- Carries a robot's wrist on the output of its forearm-roll drive.
- Datum: rear rim z = 0, on the roll axis, z forward.
- Behind: a fixed round housing, 132 mm across, ends 1 mm short of the rim.
- Zero mark: the housing's front face has a radial groove, 4 mm wide and 3 mm deep, on the side where the wrist's dowel stands at zero roll. A gauge blade lies in it and in a like groove in the rim.
- Drive disc: 121.9 mm diameter, front face at z = 18, six M6 threads on a 110 mm circle.
- Wrist: flat face at z = 294 with a socket 72 mm wide and 5 mm deep, and six M6 threads on a 91 mm circle. A 5 mm dowel at 45.5 mm radius, midway between two of these, sets its angle.
- Four cables, 4 and 5 mm thick, run inside and twist by 180° each way. A rubber grommet, 64 mm as cut, holds them at the front end.
- Loads: bending up to 505 N m at the rear, 170 N m twist.
- Low mass matters. Coolant splashes.
- 500 a year.

Bending falls toward the wrist, so the tube narrows forward and keeps a smooth hollow for the cables. It is sand-cast in A356 on one core that opens at both ends, then milled at the ends, tumbled and painted.

The collar is 132 mm across, flush with the housing behind. The waist is 78 mm outside and 65 mm inside. Even if the full 505 N m acted there, the stress would be 505,000 / 24,100 = 21 MPa.

A 122 mm socket, 18 mm deep, drops over the drive disc. A 72 mm spigot, 4 mm high, enters the wrist, next to the reamed dowel hole.

Both screw circles lie outside the slim part of the tube. Scallops in its outside give each M6 head a flat seat and let a key in from the side, so the joints open without reaching inside. The front bore is 62 mm, which squeezes the grommet onto the cables.

The part in FreeCAD (millimetres):

```python
"""Forearm tube."""

import math

import FreeCAD as App
import Part
from FreeCAD import Vector

STOCK = 3  # on cast faces that are machined
DRAFT = 1.5
LEAD_IN = 0.5  # at the mouth of each seat
FIT = 0.04
MARK_W = 4
CLEARANCE = {6: 6.6}
NOSE_R = 66
TUBE_L, COLLAR_L, TUBE_FLANGE, TUBE_FLANGE_R = 294, 36, 20, 53
TUBE = [(NOSE_R, COLLAR_L + 1), (49, 94), (45, 136), (39, 206), (39, 217), (51, TUBE_L - TUBE_FLANGE - 1)]
TUBE_BORE = [(42, 90), (38.5, 136), (32.5, 206), (31, 230)]
TUBE_PCD, SCALLOP_R, SPOT_CUTTER = (110, 91), 70, 50
ROLL_D, ROLL_FACE, TUBE_SPIGOT = 122, 18, (72, 4)
DOWEL = (5, 16)  # clocks the wrist on the tube


def circle_of(tool, count, start=0):
    """Copies of a tool round z."""
    return [tool.rotated(Vector(0, 0, 0), Vector(0, 0, 1), start + k * 360 / count) for k in range(count)]


def rounded(points, radii):
    """A polygon with a radius at each corner."""
    corners = []
    for before, point, after, radius in zip(points[-1:] + points[:-1], points, points[1:] + points[:1], radii):
        if not radius:
            corners.append([point])
            continue
        a, b = (before - point).normalize(), (after - point).normalize()
        half = a.getAngle(b) / 2
        length = radius / math.tan(half)
        middle = (a + b).normalize() * (radius / math.sin(half) - radius)
        corners.append([point + a * length, point + middle, point + b * length])
    edges = []
    for corner, following in zip(corners, corners[1:] + corners[:1]):
        if len(corner) == 3:
            edges.append(Part.Arc(*corner).toShape())
        edges.append(Part.makeLine(corner[-1], following[0]))
    return Part.Face(Part.Wire(edges))


def turned(outline, radii=None):
    """The solid about z of an outline (radius, height)."""
    face = rounded([Vector(r, 0, z) for r, z in outline], radii or [0] * len(outline))
    return face.revolve(Vector(0, 0, 0), Vector(0, 0, 1), 360)


def roof(z, way, reach):
    """What lies beyond a cast face across z, which has draft to both sides of y = 0."""
    eaves = z - way * reach * math.tan(math.radians(DRAFT))
    gable = [(-reach, eaves), (0, z), (reach, eaves), (reach, z + way * reach), (-reach, z + way * reach)]
    points = [Vector(-2 * reach, y, height) for y, height in gable]
    return Part.Face(Part.makePolygon(points + points[:1])).extrude(Vector(4 * reach, 0, 0))


def cutter(radius, height, x, z, way):
    """An upright cylinder that stands on z or hangs from it."""
    return Part.makeCylinder(radius, height, Vector(x, 0, z if way > 0 else z - height))


TUBE_SPOTS = [(TUBE_PCD[0] / 2 - 5.7, COLLAR_L, 1), (TUBE_PCD[1] / 2 - 5.7, TUBE_L - TUBE_FLANGE, -1)]  # floor of the scallops, screw seats, their way

spigot, top = (TUBE_SPIGOT[0] - FIT) / 2, TUBE_L + TUBE_SPIGOT[1]
outline = [(0, 0), (NOSE_R, 0), *TUBE, (TUBE_FLANGE_R, TUBE[-1][1]), (TUBE_FLANGE_R, TUBE_L), (spigot, TUBE_L),
           (spigot, top - LEAD_IN), (spigot - LEAD_IN, top), (0, top)]
tube = turned(outline, [40 if point in TUBE[1:5] else 0 for point in outline])

for floor, z, way in TUBE_SPOTS:  # scallops for the screws
    beyond = roof(z + way * (STOCK + 0.3), way, 80)
    for scallop in circle_of(cutter(SCALLOP_R, 63, floor + SCALLOP_R, z, way), 6, 30):
        tube = tube.cut(scallop.common(beyond))

# cast room inside
socket = ROLL_D / 2 - STOCK
tube = tube.cut(turned([(0, -1), (socket, -1), (socket, ROLL_FACE - STOCK), (43, ROLL_FACE - STOCK),
                        *TUBE_BORE, (TUBE_BORE[-1][0], top + 1), (0, top + 1)]))

for floor, z, way in TUBE_SPOTS:  # spot faces
    for spot in circle_of(cutter(SPOT_CUTTER / 2, 4, floor + 0.2 + SPOT_CUTTER / 2, z, way), 6, 30):
        tube = tube.cut(spot)

# socket
tube = tube.cut(turned([(0, 0), (ROLL_D / 2 + LEAD_IN, 0), (ROLL_D / 2, LEAD_IN), (ROLL_D / 2, ROLL_FACE), (0, ROLL_FACE)]))

# screw holes in the collar and the flange
collar = Part.makeCylinder(CLEARANCE[6] / 2, COLLAR_L - ROLL_FACE + 1, Vector(TUBE_PCD[0] / 2, 0, ROLL_FACE))
flange = Part.makeCylinder(CLEARANCE[6] / 2, TUBE_FLANGE + 1, Vector(TUBE_PCD[1] / 2, 0, TUBE_L - TUBE_FLANGE - 1))
for hole in circle_of(collar, 6, 30) + circle_of(flange, 6, 30):
    tube = tube.cut(hole)

# dowel
dowel_r, depth = (DOWEL[0] + 0.02) / 2, DOWEL[1] / 2 + 1
tip = dowel_r * math.tan(math.radians(20))
dowel = turned([(0, 0), (dowel_r, 0), (dowel_r, -depth), (0, -depth - tip)])
tube = tube.cut(dowel.translated(Vector(-TUBE_PCD[1] / 2, 0, TUBE_L)))

# zero mark across the rim
mark = Part.makeBox(14, MARK_W, 3, Vector(-(NOSE_R - 3) - 7, -MARK_W / 2, 0))
tube = tube.cut(mark)

result = tube.removeSplitter()
Part.show(result)
```
